In the left shoulder of a humanoid, one motor lifts the arm sideways and a second turns it about its length. Design the link between them, 100 a year.

Origin at the shoulder centre; x to the robot's right, y forward, z up, in mm. The lifting motor's output faces forward at y = 43, on the y axis. The turning motor hangs below, its output facing up at z = -48 on the vertical axis x = -30. Each output has a 16 pilot 2 proud, a 3 mm pin 3 proud at 16 radius, and four M4 threads on a 32 circle. The lifting motor's pin sits above its axis, the turning motor's in front of its own. The lifting motor is hollow, and a 4.2 mm cable comes forward out of it through the link.

Behind y = 43, keep 39 away from the y axis, where fixed parts sit. With 3 kg held out in front, the arm bends the link with 33 N m.

The link also carries a light two-part cover, fitted from front and back. The front half has a 57 opening round the lifting axis, through which the link shows.

Held out in front, the arm bends the upright plate across its thickness, so the weakest place is its root above the flange. There the plate is 38 mm wide, less two 3 mm holes, and 7 mm thick: 33 N m / (32 × 7²/6 mm³) gives about 125 MPa. 7075-T6 bears that well, and plate and flange are milled from one block. In a sharp inner corner between them cracks could start as the arm swings to and fro, so it is rounded to 1 mm, which still clears the keep-out.

The plate's hub has a 28 mm radius and fits the cover's opening. The outline then leans outboard to meet the arm's axis 30 mm away.

The flange is 8 mm thick, with its top at z = -40, 1 mm outside the keep-out. Its M4 heads are sunk below that face. The outer corner is rounded to 6 mm.

Two M3 threads in the plate and two in the flange's rear edge hold the cover's halves. Eight shallow slots ring the hub as decoration.

The part in CadQuery (millimetres):

```python
"""Left shoulder link."""

import math
import cadquery as cq

ARM_OFFSET = 30
PITCH = {2.5: 0.45, 3: 0.5, 4: 0.7, 5: 0.8, 6: 1, 8: 1.25}
CLEAR = {2.5: 2.9, 3: 3.4, 4: 4.5, 5: 5.5, 6: 6.6}  # ISO 273, medium
SINK = {2.5: 5.2, 3: 6.2, 4: 7.6, 5: 9.2, 6: 11}  # counterbores
ENGAGE = {2.5: 5, 3: 6, 4: 8, 5: 9, 6: 11, 8: 13}  # most thread in a tapped hole
LEAD_IN = 0.5  # chamfer at the mouth of each seat

ARM_SHOULDER = 36  # from the output face back to the housing's mounting face
ARM_OUT_PCD, ARM_OUT_M, ARM_OUT_COUNT = 32, 4, 4
ARM_PILOT = 16
DOWEL = 3
ARM_RING_T = 14
BRACKET_T = 7
ARM_FACE = ARM_RING_T / 2 + ARM_SHOULDER
YAW_FLANGE = (-48, -40)
ROSETTE, ROSETTE_SLOT = 8, (23, 8, 4.4, 1.5)  # slots round the hub: radius, length, width, depth
LINK_HUB, LINK_ROOT, LINK_HEEL = 28, (6, 44), (20, 42, -24)  # the shoulder link: its hub, its root, and the back edge of its flange
COWL_FRONT_SCREWS = ((16, -36), (34, -36))
COWL_BACK_SCREWS = ((24, -44), (38, -44))
Y = cq.Vector(0, 1, 0)
Z = cq.Vector(0, 0, 1)


def belt(workplane, *wheels):
    """The outline of a belt laid anticlockwise round wheels (u, v, r); a negative r presses on it from outside."""
    runs = []
    for (u0, v0, r0), (u1, v1, r1) in zip(wheels, wheels[1:] + wheels[:1]):
        out = math.atan2(v1 - v0, u1 - u0) - math.acos((r0 - r1) / math.hypot(u1 - u0, v1 - v0))
        normal = cq.Vector(math.cos(out), math.sin(out))
        runs.append((cq.Vector(u0, v0) + normal * r0, cq.Vector(u1, v1) + normal * r1))
    outline = workplane.moveTo(runs[0][0].x, runs[0][0].y)
    for (_, b), (c, _) in zip(runs, runs[1:] + runs[:1]):
        outline = outline.lineTo(b.x, b.y)
        if (c - b).Length > 1e-6:
            outline = outline.tangentArcPoint((c.x, c.y), relative=False)
    return outline.close()


def flange_holes(link, origin, normal, first, thick, grip):
    """Pilot bore, dowel hole and screw holes for a drive's output; the normal points into the link."""
    seat = cq.Workplane(cq.Plane(origin, first, -normal))
    back = cq.Workplane(cq.Plane(cq.Vector(origin) + normal * thick, first, normal))
    return (
        link.copyWorkplane(seat)
        .pushPoints([(0, 0)])
        .cskHole(ARM_PILOT, ARM_PILOT + 2 * LEAD_IN, 90)
        .copyWorkplane(seat)
        .pushPoints([(ARM_OUT_PCD / 2, 0)])
        .hole(DOWEL + 0.1)
        .copyWorkplane(back)
        .polarArray(ARM_OUT_PCD / 2, 180 / ARM_OUT_COUNT, 360, ARM_OUT_COUNT)
        .cboreHole(CLEAR[ARM_OUT_M], SINK[ARM_OUT_M], thick - grip)
    )


def make_shoulder_link():
    """The right-hand link, which is mirrored below into the left one.
    From the shoulder centre: a plate on the roll (lifting) output, and the flange for the yaw (turning) output."""
    (low, high), (inner, outer), (near, far, heel), front = YAW_FLANGE, LINK_ROOT, LINK_HEEL, ARM_FACE + BRACKET_T
    plate = belt(
        cq.Workplane("XZ", origin=(0, front, 0)),
        (0, 0, LINK_HUB), (inner - 14, high - 2, -14), (inner, low, 0), (outer, low, 0), (outer - 30, high + 12, 30),
    ).extrude(BRACKET_T)
    flange = belt(
        cq.Workplane("XY", origin=(0, 0, low)),
        (near, heel + 5, 5), (far, heel + 5, 5), (ARM_OFFSET, 0, 24), (outer + 10, ARM_FACE - 4, -10),
        (outer, front, 0), (inner, front, 0), (ARM_OFFSET, 0, 24),
    ).extrude(high - low)
    link = plate.union(flange)
    link = link.edges("|X").edges(cq.selectors.NearestToPointSelector((ARM_OFFSET, front, low))).fillet(BRACKET_T - 1)
    link = link.edges("|X").edges(cq.selectors.NearestToPointSelector((ARM_OFFSET, ARM_FACE, high))).fillet(1)  # against cracks at the plate's root

    link = flange_holes(link, (0, ARM_FACE, 0), Y, Z, BRACKET_T, grip=3)
    link = flange_holes(link, (ARM_OFFSET, 0, low), Z, Y, high - low, grip=3.5)
    link = (
        link.copyWorkplane(cq.Workplane("XZ", origin=(0, ARM_FACE, 0)))
        .pushPoints(COWL_FRONT_SCREWS)
        .hole(3)
    )
    # Blind tapped holes, with run-out under the longest screw.
    link = (
        link.copyWorkplane(cq.Workplane("XZ", origin=(0, heel, 0)))
        .pushPoints(COWL_BACK_SCREWS)
        .hole(3, round(ENGAGE[3] + 3.2 * PITCH[3], 1))
    )
    # Radial slots round the hub
    r, length, width, depth = ROSETTE_SLOT
    return (
        link.copyWorkplane(cq.Workplane("ZX", origin=(0, front, 0)))
        .polarArray(r, 180 / ROSETTE, 360, ROSETTE)
        .slot2D(length, width)
        .cutBlind(-depth)
    )


piece = make_shoulder_link()

result = piece.mirror("YZ")
```
